This piece joins a beam, 160 wide and 138 high, to a pulley housing outboard of it. Positions are from the middle of the beam's underside, y across and z up.

- Beam: M12 threads at y ±28, z 13 and y ±40, z 111; 6 mm dowels stand out at y ±74.5, z 124.
- Housing: covers y ±64, z 56 to 166, flat on the outer face. M8 screws reach 15 mm in at y ±54, z 157.5; 6 mm dowels at y ±42, z 66.
- Belt, 50 wide, passes at z 150.8 to 155.3 and z 76.7 to 81.2. The lower strand is threaded blind, through passages in beam and housing that both have their floor at z 75 and their roof at z 86.
- Three buffers, 26 across with M8 × 20 studs, face the carriage at y 0 and ±52, z 187.
- A switch lead under 3 mm thick leaves the beam at z 21 and runs up the outer face at y ±57, to a pocket in the housing's side: at z 89 to 105 on one side, z 130 to 146 on the other.

The belt presses the housing on with up to 11.2 kN. Room: 30 mm thick, 225 high. Quantity: 600 a year.

The housing pushes against the beam, so the plate works mostly in compression and can be hollowed. I mill it from 6061-T6 plate in two clampings, to 160 × 200 × 27 mm, and anodise it.

The thickness takes the 20 mm buffer studs, and 13 mm counterbores that sink the M12 heads below the outer face. Those screws clamp 14 mm of metal. Pockets 20 mm deep on the beam side leave a 7 mm web, or 4 mm where the lead's groove crosses them.

The belt windows are 58 × 13 mm above and 62 × 10 mm below. Both mouths of the lower one are chamfered 1.5 mm, so a belt end that is pushed through doesn't catch.

The beam's dowels enter one round hole and one 7 mm slot, which forgives a difference in pitch. The housing's dowels are pressed into 5.98 mm holes here. The lead has an 8 mm hole at z 21 and a groove 3 mm deep up to z 144.

CAD program (CadQuery, mm):

```python
"""End plate: x across and y up (the brief's y and z), z outward from the beam's end."""

import math
import cadquery as cq

PITCH = {3: 0.5, 4: 0.7, 5: 0.8, 6: 1.0, 8: 1.25, 10: 1.5, 12: 1.75}  # ISO 261, coarse
CORE = {3: 2.5, 4: 3.3, 5: 4.2, 6: 5.0, 8: 6.8, 10: 8.5, 12: 10.2}  # tap drills
CLEAR = {3: 3.4, 5: 5.5, 6: 6.6, 8: 9.0, 12: 13.5}  # ISO 273, medium
DRILL_POINT = 118
RUN_OUT = 3  # pitches of drilled hole under a blind thread
LEAD_IN = 0.5  # chamfer at the mouth of every fit
DOWEL_DEEP = 11
DOWEL_PRESS, DOWEL_SLIP = 5.98, 6.02  # reamers for the piece that keeps it and the piece that comes off
DOWEL_SLOT = 7  # the second dowel of each pair enters a slot along their line, so the two pitches may differ by 0.5
BEAM_W = 160
CHANNEL_H = 11
CHANNEL_Z = 75
CORE_HOLES = ((28, 13), (40, 111))  # M12 for the end plates, y and z
BEAM_DOWEL = (74.5, 124)  # y and z
PULLEY_Z = 116
PLATE_T, PLATE_H, PLATE_CORNER = 27, 200, 12
PLATE_CBORE_D, PLATE_CBORE_DEEP = 22, 13
WINDOWS = ((58, 13, 152.5), (62, 10, CHANNEL_Z + CHANNEL_H / 2))  # for the upper and the lower strand: width, height, z
WINDOW_R, WINDOW_LEAD = 4.5, 1.5  # both mouths of the lower one are chamfered past the floors and roofs that meet it
RELIEF = (((0, 44), 124, 28), ((0, 49), 52, 38), ((49, 86), 26, 24), ((0, 112), 52, 42))  # pockets behind the beam: middle, width, height
RELIEF_DEEP, RELIEF_R = 20, 8.5
WAY_Y, WAY_Z, WAY_D, WAY_DEEP = 57, (21, 140), 8, 3  # hole and groove for a switch lead
BUFFER_Y = (-52, 0, 52)
BUFFER_Z = 187
MOUNT_SCREW, MOUNT_THREAD = (41.5, 54), 18  # up from the pulley's axis, and out from the plate's middle
MOUNT_DOWEL = (-50, 42)  # likewise


def turned(*points):
    """The solid that an outline of (radius, z) sweeps about z."""
    return cq.Workplane("XZ").polyline(points).close().revolve(360, (0, 0, 0), (0, 1, 0))


def point(d):
    return d / 2 / math.tan(math.radians(DRILL_POINT / 2))


def tapped(m, deep):
    core, floor = CORE[m], deep + RUN_OUT * PITCH[m]
    return turned((0, 0), (m / 2, 0), (m / 2, -deep), (core / 2, -deep), (core / 2, -floor), (0, -floor - point(core)))


def dowel_drill(d):
    return round(d - 0.2, 1)


def reamed(d, deep=DOWEL_DEEP):
    pilot = dowel_drill(d) / 2
    return turned((0, 0), (d / 2 + LEAD_IN, 0), (d / 2, -LEAD_IN), (d / 2, -deep), (pilot, -deep), (pilot, -deep - 1), (0, -deep - 1 - point(2 * pilot)))


def slotted(d):
    """A dowel's slot, along x."""
    slot = cq.Workplane().slot2D(DOWEL_SLOT, d).extrude(-DOWEL_DEEP)
    mouth = cq.Workplane().slot2D(DOWEL_SLOT + 2 * LEAD_IN, d + 2 * LEAD_IN).extrude(-LEAD_IN, taper=45)
    return slot.union(mouth)


def rounded(at, w, h, r, deep):
    """A block on z = 0 with its upright edges rounded."""
    return cq.Workplane().center(*at).rect(w, h).extrude(deep).edges("|Z").fillet(r)


def pair(x, y):
    return [(-x, y), (x, y)]


CORE_AT = [at for y, z in CORE_HOLES for at in pair(y, z)]
PLATE_OUTLINE = [(-BEAM_W / 2, 0), (BEAM_W / 2, 0), (BEAM_W / 2, PLATE_H - PLATE_CORNER), (BEAM_W / 2 - PLATE_CORNER, PLATE_H),
                 (PLATE_CORNER - BEAM_W / 2, PLATE_H), (-BEAM_W / 2, PLATE_H - PLATE_CORNER)]
BUFFER_AT = [(y, BUFFER_Z) for y in BUFFER_Y]
MOUNT_SCREW_AT = pair(MOUNT_SCREW[1], PULLEY_Z + MOUNT_SCREW[0])
MOUNT_DOWEL_AT = pair(MOUNT_DOWEL[1], PULLEY_Z + MOUNT_DOWEL[0])

plate = cq.Workplane().polyline(PLATE_OUTLINE).close().extrude(PLATE_T)
for w, h, z in WINDOWS:
    plate = plate.cut(rounded((0, z), w, h, WINDOW_R, PLATE_T))

w, h, z = WINDOWS[1]
lower_window = cq.selectors.BoxSelector(
    (-w / 2 - 1, z - h / 2 - 1, -1), (w / 2 + 1, z + h / 2 + 1, PLATE_T + 1), boundingbox=True
)
plate = plate.faces("|Z").edges(lower_window).chamfer(WINDOW_LEAD)

for middle, w, h in RELIEF:
    for at in set(pair(*middle)):
        plate = plate.cut(rounded(at, w, h, RELIEF_R, RELIEF_DEEP))

plate = (
    plate.faces(">Z").workplane(origin=(0, 0, PLATE_T))
    .pushPoints(pair(WAY_Y, sum(WAY_Z) / 2))
    .slot2D(WAY_Z[1] - WAY_Z[0] + WAY_D, WAY_D, 90)
    .cutBlind(-WAY_DEEP)
    .pushPoints(pair(WAY_Y, WAY_Z[0]))
    .hole(WAY_D)
    .pushPoints(CORE_AT)
    .cboreHole(CLEAR[12], PLATE_CBORE_D, PLATE_CBORE_DEEP)
    .pushPoints(BUFFER_AT)
    .hole(8)
)
for x, y in MOUNT_SCREW_AT:
    plate = plate.cut(tapped(8, MOUNT_THREAD).translate((x, y, PLATE_T)))
for x, y in MOUNT_DOWEL_AT:
    plate = plate.cut(reamed(DOWEL_PRESS).translate((x, y, PLATE_T)))
for (x, y), seat in zip(pair(*BEAM_DOWEL), (reamed, slotted)):
    plate = plate.cut(seat(DOWEL_SLIP).rotate((0, 0, 0), (1, 0, 0), 180).translate((x, y, 0)))

result = plate
```
